- Closes the top of a magazine's feed channel and holds the stack of lids over it.
- Datum: the drop hole's axis, y toward the stack, z = 0 on the bed's top.
- Bed: 56 mm wide, with a channel of 38.4 mm between two walls of 8.8 mm.
- A shuttle with a 31.6 mm pocket moves from y = 50, under the stack, to y = 0. Lids are 30 mm wide and 10 mm high and must not ride up on the way.
- The stack stands in a tube of 35 mm outside and 31 mm inside.
- A fork light barrier lies on the top face and looks through the tube. Its two M4 screws sit at x = ±10, 28 mm behind the tube's axis.
- Keep clear beyond y = 110, where a screw must be reached.
- A jammed lid pushes with 40 N.
- 15 a year.

One block does three jobs: lid on the channel, socket for the tube, seat for the sensor. I mill it from aluminium, because the socket's depth and position matter and 15 a year pay for no mould.

It measures 56 × 122 × 15 mm and reaches from y = -34 to 88. The pocket travels between -15.8 and 65.8, so it is covered over its whole stroke.

At y = 50 a 31 mm hole goes through, and a 35.2 mm seat is sunk 12 mm from above. The remaining 3 mm ledge carries the tube, whose bore runs on flush into the hole.

Four 4.5 mm holes at x = ±23.5 sit over the middle of the bed's walls, at y = -25 and 20. Four M4 screws share the 40 N of a jam. The sensor gets two M4 threads at y = 78. They are 8 mm deep and stop short of the channel.

The part in FreeCAD (millimetres):

```python
"""Lid cover."""

import FreeCAD as App
import Part
from FreeCAD import Vector

CLEAR = {3: 3.4, 4: 4.5, 5: 5.5, 6: 6.6, 8: 8.4}
LID_FEED_STROKE = 50  # ISO 6432
LID_BED_W = 56
LID_BED_FIX = 23.5
LID_COVER_T = 15
LID_COVER_Y = (-34, 88)
LID_COVER_ROWS = (-25, 20)
LID_SEAT = 12
LID_STACK_D = 31
LID_TUBE_D = 35
FORK_FIX = [(-28, -10), (-28, 10)]


def block(xs, ys, zs, round_by=0):
    box = Part.makeBox(xs[1] - xs[0], ys[1] - ys[0], zs[1] - zs[0], Vector(xs[0], ys[0], zs[0]))
    if not round_by:
        return box
    upright = [e for e in box.Edges if e.BoundBox.ZLength > (zs[1] - zs[0]) / 2]
    return box.makeFillet(round_by, upright)


def holes(d, spots, depth, z=0):
    return [Part.makeCylinder(d / 2, abs(depth), Vector(x, y, min(z, z + depth))) for x, y in spots]


def span(size):
    return -size / 2, size / 2


LID_COVER_SCREWS = [(s * LID_BED_FIX, y) for s in (-1, 1) for y in LID_COVER_ROWS]

part = block(span(LID_BED_W), LID_COVER_Y, (0, LID_COVER_T), round_by=3)
cutters = holes(LID_STACK_D, [(0, LID_FEED_STROKE)], LID_COVER_T)
cutters += holes(LID_TUBE_D + 0.2, [(0, LID_FEED_STROKE)], -LID_SEAT, LID_COVER_T)
cutters += holes(CLEAR[4], LID_COVER_SCREWS, LID_COVER_T)
cutters += holes(4, [(y, LID_FEED_STROKE - x) for x, y in FORK_FIX], -8, LID_COVER_T)
for cutter in cutters:
    part = part.cut(cutter)

result = part.removeSplitter()
Part.show(result)
```
